Under each of a drone's motors we want a shell that hides the mount, keeps out spray and lets in cooling air, about 18 l/s. Half the pods hang upside down.

Origin on the motor's axis at the arm's axis, x outward. The arm is a 50 mm tube that enters from -x and ends at x = 48. A controller housing, 57 mm wide and from 12 to 56 mm high, enters with it as far as x = -82. The motor's mount is 84 x 78 mm, and clamp caps on it reach 29 mm below the axis. It offers two M4 threads at (0, ±34), in a face at z = 26 that looks down. A flat ring round the motor's 154 mm bell will be glued on the shell's rim at z = 48.

It carries only its own weight and the wash. Sun, rain, -20 to +50 °C. 300 a year.

At 300 a year a thin, curved shell is worth a mould, and ASA stands sunlight without paint. The wall is 1.5 mm.

In plan the shell is some 170 mm wide at the motor and narrows to a neck that takes tube and controller. Its keel is 35 mm below the axis, which leaves about 4 mm under the clamp caps. All sides flare slightly toward the rim, so the piece leaves its mould upward.

Two hollow towers rise from the keel to the mount's face. Their screws go in from below and clamp a 3 mm floor at each tower's top, so nothing shows on the sides. The towers taper by about 1° inside and out.

Air enters by two openings in the belly, one on each side, with three slanting gills across each. The notch in the tail follows the tube with 0.3 mm of play. Its upper sides lean 3°, because the mould's two halves shut against each other there.

The openings alone don't drain the shell. On an upright pod their lower edges lie some 5 mm above the inside of the keel, and water would stand that deep. Two 5 mm holes through the flat of the keel, at (12, ±44), let it out.

On a pod that hangs upside down the openings look up, and rain falls through them on to the motor; its varnished windings and sealed bearings have to stand that. The towers are then cups 58 mm deep, where rain would stand on the screws and ice could split the walls. So there a black polyethylene plug for a 10 mm hole is pushed into each tower's mouth once the screw is in. It grips by soft fins, as the tower has no edge for a barb to catch behind, and is pulled out again to reach the screw.

CAD program (CadQuery, mm):

```python
"""Pod cover. Two hollow towers carry it on the saddle."""

import math
import cadquery as cq

TUBE_D = 50
CLEAR = {3: 3.4, 4: 4.5, 5: 5.5, 6: 6.6, 8: 9}
SHUT_OFF = 3                                # the least lean of an edge along which a mould's halves shut
TUBE_PLAY = 0.6
SADDLE_TOP = 32
SADDLE_PLATE = 6
COVER_SCREW = 34
POD_RIM, POD_WALL, POD_FLARE, POD_NOSE_R = 48, 1.5, 1.4, 7
POD_SEAM_R, POD_SEAM = 80, (1.2, 0.5)       # the seam between the belly and the neck
POD_ROWS = (  # x, half width, height of the crease, half width of the keel, height of the keel
    (-117, 32, -13, 13, -31), (-102, 32, -13, 13, -31), (-86, 38, -11, 15, -32), (-58, 64, -3, 30, -34), (-18, 83, 3, 48, -35),
    (20, 83, 0, 51, -35), (58, 67, -12, 46, -34), (88, 42, -23, 35, -31))
SCOOP_EDGES = (((-46, 42), (5, 55), (62, 48)), ((62, 53), (5, 72), (-46, 48)))  # three points each, along the keel and along the crease
GILL_X, GILL_T, GILL_LEAN = (-4, 9, 22), 4, 25
POD_DRAIN, POD_DRAIN_D = (12, 44), 5        # on the keel's flat, which lies lower than the scoops' edges
ESC_W = 57
ESC_Z = (12, 56)


def level(z):
    return cq.Workplane("XY", origin=(0, 0, z))


def across(x):
    """The plane square to x; its own x and y are the piece's y and z."""
    return cq.Workplane("YZ", origin=(x, 0, 0))


def pair(x, y):
    return [(x, y), (x, -y)]


def mirrored(half):
    """A whole outline from its half at +x."""
    return [*half, *[(-x, y) for x, y in reversed(half) if x]]


def spun(points):
    """A body of revolution about z, from (radius, z) points."""
    return cq.Workplane("XZ").polyline(points).close().revolve(360, (0, 0, 0), (0, 1, 0))


def ring(bore, d, z0, z1, edge=0.3):
    """A turned ring with broken edges."""
    a, b = bore / 2, d / 2
    return spun([(a, z0 + edge), (a + edge, z0), (b - edge, z0), (b, z0 + edge), (b, z1 - edge), (b - edge, z1), (a + edge, z1), (a, z1 - edge)])


def pod_form(inset):
    """The pod's outside (inset 0), or the room inside it."""
    sections, tail, nose = [], POD_ROWS[0][0] + inset + 0.1, POD_ROWS[-1][0] - inset - 0.1
    for k, (x, half, crease, keel, depth) in enumerate(POD_ROWS):
        a, b = POD_ROWS[max(k - 1, 0)], POD_ROWS[min(k + 1, len(POD_ROWS) - 1)]
        side = inset * math.hypot(1, (b[1] - a[1]) / (b[0] - a[0]))
        edge = [(keel - side / 2, depth + inset), (half - side, crease + inset / 2), (half - side + POD_FLARE, POD_RIM + 1)]
        face = cq.Face.makeFromWires(cq.Wire.makePolygon([cq.Vector(*q) for q in mirrored(edge)], close=True))
        face = face.fillet2D(8 - inset, [v for v in face.Vertices() if v.Y < POD_RIM])
        sections.append(face.moved(cq.Location(across(x).plane)))
    side = (
        cq.Workplane("XZ")
        .polyline([(tail + POD_FLARE, -40), (nose - POD_FLARE, -40), (nose, POD_RIM), (tail, POD_RIM)])
        .close()
        .extrude(100, both=True)
    )
    form = cq.Workplane(obj=cq.Solid.makeLoft([s.outerWire() for s in sections])).intersect(side)
    form = form.faces(">X").edges("not >Z").fillet(POD_NOSE_R - inset)
    if inset:  # a cove round the inside of the tail wall
        neck = cq.Workplane(obj=cq.Solid.extrudeLinear(sections[0], cq.Vector(10, 0, 0))).intersect(side)
        neck = neck.faces("<X").edges("not >Z").fillet(POD_WALL)
        cove = (
            cq.Workplane("XY", origin=(tail - 1, 0, -40))
            .box(5, 100, POD_RIM + 40, centered=(False, True, False))
            .cut(neck)
        )
        form = form.cut(cove)
    return form


def pod_tail_way(behind=1):
    """Room for the tube and the controller's housing in the pod's tail, from so far behind it."""
    tail, half, low, high = POD_ROWS[0][0] + 5, ESC_W / 2 + 0.3, ESC_Z[0] - 0.5, POD_RIM + 1
    # a flared notch for the tube: its sides touch the circle
    r, flare, end = (TUBE_D + TUBE_PLAY) / 2, TUBE_D / 2 + 1, ESC_Z[0]
    angle = math.atan2(end, flare) - math.acos(r / math.hypot(flare, end))
    tx, ty = r * math.cos(angle), r * math.sin(angle)
    tube = (
        across(tail)
        .moveTo(flare, end)
        .lineTo(tx, ty)
        .threePointArc((0, -r), (-tx, ty))
        .lineTo(-flare, end)
        .close()
        .extrude(-(5 + behind))
    )
    housing = (
        across(tail)
        .polyline(mirrored([(half, low), (half + (high - low) * math.tan(math.radians(SHUT_OFF)), high)]))
        .close()
        .extrude(-(5 + behind))
    )
    return tube.union(housing)


COVER_SEAT = SADDLE_TOP - SADDLE_PLATE


def pod_tower():
    return spun([(0, -33.8), (6.9, -33.8), (5.9, COVER_SEAT), (0, COVER_SEAT)])


outside = pod_form(0)
p = outside.cut(pod_form(POD_WALL)).cut(pod_tail_way())
for x, y in pair(0, COVER_SCREW):
    p = p.union(pod_tower().translate((x, y, 0)))
p = p.edges(
    cq.selectors.BoxSelector((-10, -45, -36), (10, 45, -30), boundingbox=True)
).fillet(POD_WALL / 2)  # the towers' feet

# where the pod hangs upside down, its mouth takes a 10 mm plug against rain
hollow = spun([(0, -40), (5.1, -40), (4, COVER_SEAT - 3), (0, COVER_SEAT - 3)]).edges(">Z").fillet(0.5)
for x, y in pair(0, COVER_SCREW):
    p = p.cut(hollow.translate((x, y, 0)))
p = p.cut(level(COVER_SEAT).pushPoints(pair(0, COVER_SCREW)).circle(CLEAR[4] / 2).extrude(-3))
p = p.cut(level(-36).pushPoints(pair(*POD_DRAIN)).circle(POD_DRAIN_D / 2).extrude(4))

# the scoops take in the motor's cooling air
keel, crease = SCOOP_EDGES
openings = (
    cq.Sketch()
    .arc(*keel)
    .segment(keel[-1], crease[0])
    .arc(*crease)
    .segment(crease[-1], keel[0])
    .assemble()
    .push([(x, crease[1][1] - 10) for x in GILL_X])
    .rect(GILL_T, 40, angle=-GILL_LEAN, mode="s")
    .reset()
    .vertices()
    .fillet(1.5)
    .reset()
)
scoop = level(-36).placeSketch(openings).extrude(38, taper=1)
p = p.cut(scoop).cut(scoop.mirror("XZ"))

seam = (
    ring(2 * POD_SEAM_R, 2 * (POD_SEAM_R + POD_SEAM[0]), -40, -16)
    .intersect(
        cq.Workplane("XY", origin=(-2 * POD_SEAM_R, 0, -40))
        .box(2 * POD_SEAM_R, 2 * POD_SEAM_R, 40, centered=(False, True, False))
    )
    .cut(outside.translate((0, 0, POD_SEAM[1])))
)
p = p.cut(seam)

result = p
```
